A router's head is driven along its beam by a belt reducer on a horizontal plate behind the carriage. Datum: pinion axis; x to the rear, y sideways, z up from the plate's underside.

- It hangs from an angle bracket by two M8 screws at x = −64.4, y = ±62. It shifts up to 2 mm for the mesh; the carriage's face is at x = −94.4.
- Bearing housing: 48 mm spigot, 15 mm long, four M6 on a 60 mm circle. Motor posts: M6 at x = 58.6 and 130.6, y = ±58.
- A cover's sides lie at y = ±98.5, with M5 screws at x = 110.6; its back is at x = 154. The plate is its floor.
- Oil tubes pass the front corners, outside y = ±86.
- Cables rise obliquely near x = 108, y = 30. Their chain ends on M4 screws at x = 127.6 and 141.6, y = −39.5. A cable tie takes M4 at x = 27.6, y = 82.
- Sensor below: M3 at x = 65, y = 84 ± 5.25.
- Buffers, 40 mm across at x = −19, stop the head at y = ±112.
- Peak pinion force: 1,450 N along y, at x = −16. 150 a year.

The plate has to close the cover from below as well as carry the drive, so it fills the cover's full 197 mm width and runs from x = −89 to 150. It is 15 mm 6061-T6, as thick as the housing's spigot is long. The outline is laser-cut, the 48 mm seat milled and the threads tapped.

Its front edge stays 5.4 mm from the carriage, enough for the 2 mm of mesh setting. The slots for that are in the bracket, so the plate has plain M8 threads. At peak force the pinion twists the joint with 1,450 N × 48 mm = 70 N m, or about 570 N at each screw over their 124 mm spacing. The slanted teeth also push the pinion off the rack with 1,450 N × tan 21.1° = 560 N, and half of that, 280 N, adds to the 570 N at one of the screws. Half of the force itself, 725 N, acts at right angles to both, so the joint must hold up to about 1,120 N at a screw. Tightened to 15 kN, an M8 holds 2,250 N by friction at a coefficient of 0.15.

Ears 40 mm wide reach out to y = ±112, beyond the cover, and meet the buffers. The front corners are notched 12.5 mm deep for the oil tubes. A slanted slot, 36 × 80 mm, lets the cables through along their own direction.

The cover's side screws enter the plate's edges at mid-thickness. The mesh setting moves their threads up to 2 mm either way, while the cover is also screwed to the carriage. Round 5.5 mm holes in the cover would give only 0.25 mm, and the screws could miss by up to 1.75 mm. The cover's designer is therefore asked for a slot in each side instead, 5.5 × 9.5 mm along x, which gives an M5 2.25 mm either way.

The part in build123d (millimetres):

```python
"""X reducer plate. Also the floor of the motor cover; its ears meet the buffers."""

from itertools import accumulate
from math import cos, degrees, pi, radians, sin
from build123d import *

RIGHT, LEFT, FRONT, REAR, UP, DOWN = (1, 0, 0), (-1, 0, 0), (0, 1, 0), (0, -1, 0), (0, 0, 1), (0, 0, -1)
CUT = Mode.SUBTRACT


def pair(reach, about=0):
    return (about - reach, about + reach)


def row(first, step, count):
    return tuple(first + step * k for k in range(count))


def grid(xs, ys, zs):
    """Every point of these coordinates; each is one number or several."""
    xs, ys, zs = (v if isinstance(v, (tuple, list)) else (v,) for v in (xs, ys, zs))
    return [(x, y, z) for x in xs for y in ys for z in zs]


def circle(d, count, start=0):
    return [(d / 2 * cos(a), d / 2 * sin(a)) for a in row(radians(start), 2 * pi / count, count)]


BED_HALF, BED_LENGTH, BED_TOP = 880, 3350, 635
BED_TUBE = (120, 210, 5)
TIE_TUBE, TIE_Y = (60, 100, 4), 540  # under the tray's front edge
SHELF_TOP = 118
APRON_SHEET = 4
BLOCK_HEIGHT = 30
PAD = 10
TOOTH_PITCH = 5
PINION_TEETH = 20
PINION_R = PINION_TEETH * TOOTH_PITCH / (2 * pi)
RACK_DROP = 25  # from a reducer's mounting face to the seat of its rack
Y_RAIL_Z = BED_TOP + PAD
Y_RACK_Z = 601.5
SENSOR_HOLES = grid(pair(5.25), -10, 18)
TROUGH_X = (971, 1063)
TROUGH_SHEET = 4
TROUGH_MID = sum(TROUGH_X) / 2
Y_CHAIN = dict(links=34, pitch=70, width=76, height=45, bar=40, pivot=(18, 12), radius=150, least=105, fixed=(1910, SHELF_TOP + TROUGH_SHEET), moving=(1158, 455), screws=pair(19))  # fixed: on the floor; moving: the last pin
Y_CHAIN_TIES, X_CHAIN_TIES = (95, 85), (65, 64)  # from the first and the last pin to the ties that take the strain
ROTARY_X = -610
REDUCER_PLATE = 15
HOUSING_D = 48
HOUSING_CIRCLE = 60
BELT_CENTRES = 94.6
POST_HOLES = grid(pair(36, BELT_CENTRES), pair(58), 0)
GANTRY_Y = 1305
BEAM_Z = 1096
BEAM_TUBE = (160, 240, 6)
BEAM_BACK, BEAM_FRONT = pair(BEAM_TUBE[0] / 2)
BEAM_UNDER, BEAM_TOP = pair(BEAM_TUBE[1] / 2)
UPRIGHT_X = 895
UPRIGHT_Z = Y_RAIL_Z + BLOCK_HEIGHT
UPRIGHT_WALL = 20
Y_PINION_Z = Y_RACK_Z - PINION_R
X_RACK_Y = 41.5
X_TROUGH_WIDTH = 90
X_TROUGH_Z = (-112, -81)
X_CHAIN = dict(links=27, pitch=45, width=70, height=30, bar=25, pivot=(12, 8), radius=110, least=58, fixed=(-111, BEAM_Z + X_TROUGH_Z[0] + TROUGH_SHEET), moving=(124, 1226), screws=pair(7, 16))
X_CHAIN_Y = GANTRY_Y + BEAM_BACK - X_TROUGH_WIDTH / 2
HEAD_X, HEAD_Y, HEAD_Z = 195, GANTRY_Y + BEAM_FRONT + PAD + BLOCK_HEIGHT, 960
CARRIAGE = (197, 20, 490)
HEAD_HALF = CARRIAGE[0] / 2
X_PINION = (0, GANTRY_Y + X_RACK_Y - PINION_R - HEAD_Y, BEAM_Z + BEAM_TOP + PAD + RACK_DROP - HEAD_Z)
X_PLATE_X, X_STRIKE, X_EARS = (-89, 150), 112, (-44, -4)
ANGLE_SLOTS = pair(62)
ANGLE_Z = X_PINION[2] + REDUCER_PLATE
ANGLE_REACH = 30  # from the corner to either row of screws
X_SENSOR_AT = (55, 84)
RISER = (30, 40)
SLIDE_Y = CARRIAGE[1] + RISER[1] + BLOCK_HEIGHT
SLIDE = 20
Z_PLATE = (95, 15)
CASE_SCREWS = [(CARRIAGE[1] / 2, 310), (CARRIAGE[1] / 2, 450), (-205, X_PINION[2] + REDUCER_PLATE / 2)]
ROTARY_TIE_Y, ROTARY_TIE_Z, TRAY_TIE_X, SETTER_TIE_X = row(800, 495, 5), 490, (-60, 480), (100, 600)
UPRIGHT_TIES = ((100, 40), (-85, 85))
Y_PLATE_TIES = grid(-2, pair(100), REDUCER_PLATE)
X_CABLE_Y = -233
X_CABLE_SLOT = ((30, -202), 36, 80, 36)
X_OIL_NOTCH = (86, -26)


def frame(at, z=UP, x=None):
    """A place whose z axis points along z."""
    x = x or (RIGHT if abs(Vector(z).X) < 0.99 else FRONT)
    return Location(Plane(origin=at, x_dir=x, z_dir=z))


def carried(place, points):
    return [tuple((place * Pos(*p)).position) for p in points]


def rods(points, way, d, length, mode=Mode.ADD):
    with Locations(*[frame(p, way) for p in points]):
        Cylinder(d / 2, length, align=(Align.CENTER, Align.CENTER, Align.MIN), mode=mode)


def holes(points, way, d, depth, sink=None):
    """Holes that enter at the points; sink is a counterbore's diameter and depth."""
    rods(points, way, d, depth, CUT)
    if sink:
        rods(points, way, *sink, CUT)


def taps(places, d, depth, origin=(0, 0, 0)):
    """A hole under each of these places; origin is where the piece's own origin lies among them."""
    for place in places:
        holes([place.position - Vector(origin)], place.position - (place * Pos(*UP)).position, d, depth)


def outline(points):
    """A face through (u, v) or (u, v, corner radius)."""
    with BuildSketch(mode=Mode.PRIVATE) as sketch:
        Polygon(*[p[:2] for p in points], align=None)
        for u, v, radius in (p for p in points if len(p) == 3):
            fillet(sketch.vertices().sort_by_distance((u, v, 0))[0], radius)
    return sketch.sketch


def mirrored(half):
    """A whole outline from its half at positive u."""
    return half + [(-p[0], *p[1:]) for p in half[::-1]]


def prism(axis, ends, shape, mode=Mode.ADD):
    """Extrudes an outline along an axis; its coordinates are (y, z), (x, z) or (x, y)."""
    plane = {"x": Plane.YZ.offset(min(ends)), "y": Plane.XZ.offset(-max(ends)), "z": Plane.XY.offset(min(ends))}[axis]
    extrude(plane * (outline(shape) if isinstance(shape, list) else shape), abs(ends[1] - ends[0]), dir=plane.z_dir, mode=mode)


def slots(points, width, length, turn=0):
    with BuildSketch(mode=Mode.PRIVATE) as sketch:
        with Locations(*[p[:2] for p in points]):
            SlotOverall(length, width, rotation=turn)
    return sketch.sketch


SIDES = (1, -1)  # right, left
TURNS = (Rot(0, 0, 0), Rot(0, 0, 180))
UPRIGHTS = [Pos(0, GANTRY_Y, 0) * turn * Pos(UPRIGHT_X, 0, UPRIGHT_Z) for turn in TURNS]
ON_UPRIGHT = frame((UPRIGHT_WALL, 0, Y_PINION_Z - UPRIGHT_Z), RIGHT, UP)
HEAD = Pos(HEAD_X, HEAD_Y, HEAD_Z)
ON_HEAD = frame(X_PINION, UP, REAR)
REDUCERS = [upright * ON_UPRIGHT for upright in UPRIGHTS] + [HEAD * ON_HEAD]
X_SENSOR = frame((*X_SENSOR_AT, 0), DOWN, REAR)  # on its reducer plate


def underside(points):
    return [(x, y, 0) for x, y, _ in points]


def chain_holes(chain, z):
    """The two screws of a chain's end link, about its pin."""
    return grid(0.7 * chain["pitch"], chain["screws"], z * chain["height"] / 2)


def first_pin(chain):
    return chain["fixed"][0], chain["fixed"][1] + chain["height"] / 2


def headings(chain, travel=0.0):
    """How far each link has turned up from the trough when the moving end has gone so far: level, round the bend, then straight."""
    p, r, (u, z) = chain["pitch"], chain["radius"], first_pin(chain)
    goal = Vector(chain["moving"][0] + travel - u, chain["moving"][1] - z)
    ways = lambda level, turn: [min(max((p * (k + 0.5) - level) / r, 0), turn) for k in range(chain["links"])]
    reach = lambda *shape: Vector(-p * sum(map(cos, ways(*shape))), p * sum(map(sin, ways(*shape))))
    level, turn = (p * chain["links"] - pi * r - goal.X) / 2, 3
    for _ in range(12):  # Newton's method
        here = reach(level, turn)
        a, b, miss = (reach(level + 0.01, turn) - here) * 100, (reach(level, turn + 0.0001) - here) * 10000, goal - here
        level, turn = level + miss.cross(b).Z / a.cross(b).Z, turn + a.cross(miss).Z / a.cross(b).Z
    return ways(level, turn)


def chain_places(chain, plane):
    """The fixed end, every link and the moving end."""
    p, turns = chain["pitch"], headings(chain)
    pins = list(accumulate(turns, lambda pin, a: (pin[0] - p * cos(a), pin[1] + p * sin(a)), initial=first_pin(chain)))
    return [plane * Pos(u, 0, z) * Rot(0, degrees(a), 0) for (u, z), a in zip(pins[:1] + pins, [0, *turns, 0])]


X_LINKS = chain_places(X_CHAIN, Pos(0, X_CHAIN_Y, 0))
X_CHAIN_MOVING = carried(X_LINKS[-1], chain_holes(X_CHAIN, 1))
X_SPACER_AT = tuple((Vector(X_CHAIN_MOVING[0]) + Vector(X_CHAIN_MOVING[1])) / 2)
X_SPACER_TIE = (X_CHAIN["moving"][0] + X_CHAIN_TIES[1] - X_SPACER_AT[0], HEAD_Y + X_CABLE_Y - X_SPACER_AT[1], 0)
BED_INSIDE = BED_HALF - BED_TUBE[0]
TIES = {
    "apron": [frame((BED_HALF - APRON_SHEET, 3140, 300), LEFT, REAR)],
    "right beam": [frame(p, LEFT, REAR) for p in grid(BED_INSIDE, ROTARY_TIE_Y[::-1], ROTARY_TIE_Z)],
    "tray tie": [frame(p, REAR, LEFT) for p in grid(TRAY_TIE_X[::-1], TIE_Y - TIE_TUBE[0] / 2, BED_TOP - TIE_TUBE[1] / 2)],
    "rear beam": [frame((ROTARY_X, BED_TUBE[0], 470), FRONT, UP)],
    "front beam": [frame((800, BED_LENGTH, 500), FRONT, UP)] + [frame(p, UP, LEFT) for p in grid(SETTER_TIE_X[::-1], BED_LENGTH - 22, BED_TOP)],
    "trough": [frame((TROUGH_MID, Y_CHAIN["fixed"][0] + Y_CHAIN_TIES[0], Y_CHAIN["fixed"][1]), UP, REAR)],
    "bracket": [frame((TROUGH_MID - UPRIGHT_X, Y_CHAIN["moving"][0] + Y_CHAIN_TIES[1] - GANTRY_Y, Y_CHAIN["moving"][1] + Y_CHAIN["height"] / 2 - UPRIGHT_Z), DOWN, REAR)],
    "upright": [frame((UPRIGHT_WALL, *p), RIGHT, UP) for p in UPRIGHT_TIES],
    "sole": [frame((2, 0, 0), DOWN, FRONT)],
    "y plate": [ON_UPRIGHT * Pos(*p) for p in Y_PLATE_TIES],
    "x trough": [frame((X_CHAIN["fixed"][0] + X_CHAIN_TIES[0], HEAD_Y + X_CABLE_Y - GANTRY_Y, X_TROUGH_Z[0] + TROUGH_SHEET), UP, LEFT)],
    "spacer": [frame(Vector(X_SPACER_AT) + Vector(X_SPACER_TIE) - HEAD.position, DOWN, LEFT)],
    "x plate": [frame((82, -122, ANGLE_Z), UP, FRONT)],
    "carriage": [frame((s * HEAD_HALF, CARRIAGE[1] / 2, 140), (s, 0, 0), UP) for s in SIDES],
    "z plate": [frame((s * 62, 55, CARRIAGE[2] + Z_PLATE[1]), UP, FRONT) for s in SIDES],
    "slide": [frame((0, SLIDE_Y + SLIDE, 338), FRONT, LEFT)],
}
HOUSING_HOLES = [(u, v, 0) for u, v in circle(HOUSING_CIRCLE, 4, 45)]


def reducer_seats():
    holes([(0, 0, 0)], UP, HOUSING_D, REDUCER_PLATE)
    holes(HOUSING_HOLES + POST_HOLES, UP, 6, REDUCER_PLATE)


(front, rear), w = X_PLATE_X, HEAD_HALF
notch = X_PINION[1] - X_OIL_NOTCH[1]
half = [(X_OIL_NOTCH[0], front), (X_OIL_NOTCH[0], notch, 6), (w, notch), (w, X_EARS[0], 4), (X_STRIKE, X_EARS[0]), (X_STRIKE, X_EARS[1]), (w, X_EARS[1], 4), (w, rear)]
with BuildPart() as part:
    prism("z", (0, REDUCER_PLATE), [(p[1], p[0], *p[2:]) for p in mirrored(half)])
    reducer_seats()
    holes(grid(X_PINION[1] + ANGLE_REACH, ANGLE_SLOTS, 0), UP, 8, REDUCER_PLATE)
    holes(carried(X_SENSOR, underside(SENSOR_HOLES)), UP, 3, 10)
    holes(underside(carried(REDUCERS[2].inverse(), X_CHAIN_MOVING)), UP, 4, REDUCER_PLATE)
    (x, y), width, length, angle = X_CABLE_SLOT
    prism("z", (0, REDUCER_PLATE), slots([(X_PINION[1] - y, x)], width, length, 90 + angle), CUT)
    taps([ON_HEAD.inverse() * place for place in TIES["x plate"]], 4, REDUCER_PLATE)
    for s in SIDES:
        holes([(X_PINION[1] - CASE_SCREWS[2][0], s * w, REDUCER_PLATE / 2)], (0, -s, 0), 5, 14)

result = part.part
```
